The shield closes the drive end of an enclosed motor and carries a ball bearing of 150 mm outside diameter, which loads it with up to 4.1 kN radially. Measured forward from the frame's end face, the frame offers a 376 mm recess 8 mm deep and four M12 threads at 208 mm radius on the diagonals; the bearing lies from 7 to 42 mm; an inner cap bears on the shield at 0 mm, and an outer cap's 149.9 mm spigot reaches back 16 mm to the bearing, both clamped by four M8 bolts at 86 mm radius on the diagonals. A notch at the bottom of the outer cap's spigot, at least 12 mm wide, leaves the bore open to grease from 42 to 52 mm. Grease enters at an M10 × 1 nipple on top, must reach the inner cap 86 mm above the axis, and leaves through an M8 × 1 valve below; 4,000 a year stand in water jets and must shed bearing heat.

The bearing must share the stator's axis, so the 375.9 mm spigot and the 150.02 mm bore are turned in one chucking. Cast iron damps well, and sand casting gives dish, hub and fins in one piece.

The hub is 58 mm high, where the outer cap's spigot just meets the bearing. Its ring is 24 mm thick round the bore and takes the M8 bolts. A dish about 10 mm thick joins it to the rim, and 22 mm lugs take the M12 bolts. Fins 6 mm thick at the root, at a pitch of 20 mm, brace the hub and shed heat.

The nipple's hole runs inward to a radius of 81 mm and meets an 8 mm way that leads back to the inner cap. It stops 6 mm short of the bearing bore, so fresh grease cannot take a short cut. The valve's hole breaks into the bore 48 mm forward, beyond the bearing and at the notch in the outer cap's spigot, so old grease leaves only after passing through it.

The part in CadQuery (millimetres):

```python
"""Drive shield."""

from math import sqrt
import cadquery as cq

STOCK, DRAFT = 3, 2  # on castings
SHELL_R = 196
LUG_SQUARE = 330
BOLT_R = 208
SPIGOT_R = 188
SPIGOT_DEPTH = 7
BEARING = (70, 150, 35)
BEARING_FIT = 0.02
SPIGOT_FIT = 0.1
HOUSING_R = (BEARING[1] + BEARING_FIT) / 2
DISH_TOP, LUG_TOP, HUB_TOP, HUB_R, SHIELD_FIN_PITCH = 37, 22, 58, 99, 20
NIPPLE_R, NIPPLE_Z, GUN_ROOM = 118, 48, 9
CAP_BOLT_R = 86
NIPPLE_THREAD = 10
VALVE_THREAD = 8
GREASE_TAP_DEPTH = 8.5
WAY_D = 8


def outline(*points):
    """A polygon; a third number rounds that corner."""
    corners = [cq.Vector(*point[:2]) for point in points]
    shape = cq.Sketch().face(cq.Wire.makePolygon(corners, close=True))
    for u, v, radius in (point for point in points if len(point) == 3):
        shape = shape.vertices(cq.NearestToPointSelector((u, v, 0))).fillet(radius).reset()
    return shape


def turned(*points):
    """Revolves an outline of (radius, height) about Z."""
    return cq.Workplane("XZ").placeSketch(outline(*points)).revolve(360, (0, 0, 0), (0, 1, 0))


def drafted(origin, length, width, radius, height):
    """A drafted block with rounded corners, standing on its origin."""
    base = cq.Sketch().rect(length, width).vertices().fillet(radius).reset()
    return cq.Workplane("XY", origin=origin).placeSketch(base).extrude(height, taper=DRAFT)


def diagonals(radius, z):
    return cq.Workplane("XY", origin=(0, 0, z)).polarArray(radius, 45, 360, 4)


DRIVE_PORT = cq.Workplane("XZ", origin=(0, NIPPLE_R, NIPPLE_Z))
DRIVE_RELIEF = cq.Workplane("XZ", origin=(0, -HUB_R - 0.8, NIPPLE_Z))
GREASE_WAY = cq.Workplane("XY", origin=(0, CAP_BOLT_R, 0))
DRIVE_DEPTHS = (37, 28)


def spigot_stock():
    return turned((0, -STOCK), (SPIGOT_R + STOCK, -STOCK), (SPIGOT_R + 2, -SPIGOT_DEPTH - STOCK), (0, -SPIGOT_DEPTH - STOCK))


SPIGOT = [(SPIGOT_R - SPIGOT_FIT / 2 - 1, -SPIGOT_DEPTH), (SPIGOT_R - SPIGOT_FIT / 2, 1 - SPIGOT_DEPTH), (SPIGOT_R - SPIGOT_FIT / 2, 0)]


def spigot_cut():
    """Faces a shield's flange and hub, and turns its spigot."""
    return turned((0, -20), (0, 0), (150, 0), (150, -SPIGOT_DEPTH), *SPIGOT, (240, 0), (240, -20))


HOUSING_MOUTH, HUB_MOUTH = [(HOUSING_R + 1, 0), (HOUSING_R, 1)], [(HOUSING_R, HUB_TOP - 1.5), (HOUSING_R + 0.7, HUB_TOP)]


def drive_shield_fins():
    rows = [SHIELD_FIN_PITCH * (row - 4.5) for row in range(10)]
    fins = cq.Workplane("XY")
    for v in rows:  # each fin falls from the hub to a toe on one circle
        toe = sqrt(150**2 - v**2)
        profile = outline((toe - 56, 30), (toe, 30), (toe - 14, 49, 25), (toe - 56, HUB_TOP - 0.5))
        start = abs(v) + 6
        draft = (
            cq.Workplane("XY", origin=((start + 170) / 2, v, DISH_TOP - 4))
            .rect(170 - start, 6)
            .extrude(26, taper=DRAFT)
        )
        fin = cq.Workplane("XZ", origin=(0, v + 4, 0)).placeSketch(profile).extrude(8).intersect(draft)
        for angle in (0, 90, 180, 270):
            if angle != 90 or abs(v) > SHIELD_FIN_PITCH:  # the grease boss and rib stand at the top
                fins = fins.add(fin.rotate((0, 0, 0), (0, 0, 1), angle))
    return fins


def drive_shield_casting():
    top = HUB_TOP + STOCK
    shield = (
        drafted((0, 0, -STOCK), LUG_SQUARE, LUG_SQUARE, 20, LUG_TOP + STOCK + 2)
        .union(turned((0, -STOCK), (SHELL_R + 1, -STOCK), (SHELL_R - 1, DISH_TOP - 1, 14), (HUB_R + 1, DISH_TOP + 1, 4), (HUB_R, top), (0, top)))
        .union(spigot_stock())
        # grease boss
        .union(drafted((0, NIPPLE_R - 14, DISH_TOP - 4), 25, 28, 3, 24))
        # rib at the top, under the grease gun's way
        .union(drafted((0, 168, -STOCK), 19, 56, 5, STOCK + NIPPLE_Z - GUN_ROOM))
    )
    for angle in (27, 153):  # sensor pads
        shield = shield.union(drafted((190, 0, -STOCK), 22, 22, 3, 33).rotate((0, 0, 0), (0, 0, 1), angle))
    shield = shield.cut(
        turned((0, -12), (178, -12), (176, DISH_TOP - 11, 10), (HUB_R, DISH_TOP - 9, 6), (HUB_R - 2, -STOCK), (72, -STOCK), (70, top), (0, top))
    )
    return shield.union(drive_shield_fins())


port_depth, relief_depth = DRIVE_DEPTHS

result = (
    drive_shield_casting()
    .cut(spigot_cut())
    .cut(turned((0, 0), *HOUSING_MOUTH, *HUB_MOUTH, (HUB_R + 5, HUB_TOP), (HUB_R + 5, 70), (0, 70)))
    # spotfaces and bolt holes
    .cut(diagonals(BOLT_R, LUG_TOP).circle(32 / 2).extrude(DISH_TOP))
    .cut(diagonals(BOLT_R, 0).circle(13.5 / 2).extrude(LUG_TOP))
    .cut(diagonals(CAP_BOLT_R, 0).circle(9 / 2).extrude(HUB_TOP))
    # grease holes
    .cut(DRIVE_PORT.circle(NIPPLE_THREAD / 2).extrude(GREASE_TAP_DEPTH))
    .cut(DRIVE_PORT.circle((NIPPLE_THREAD - 1) / 2).extrude(port_depth))
    .cut(GREASE_WAY.circle(WAY_D / 2).extrude(NIPPLE_Z))
    .cut(DRIVE_RELIEF.circle(VALVE_THREAD / 2).extrude(-GREASE_TAP_DEPTH))
    .cut(DRIVE_RELIEF.circle((VALVE_THREAD - 1) / 2).extrude(-relief_depth))
)
```
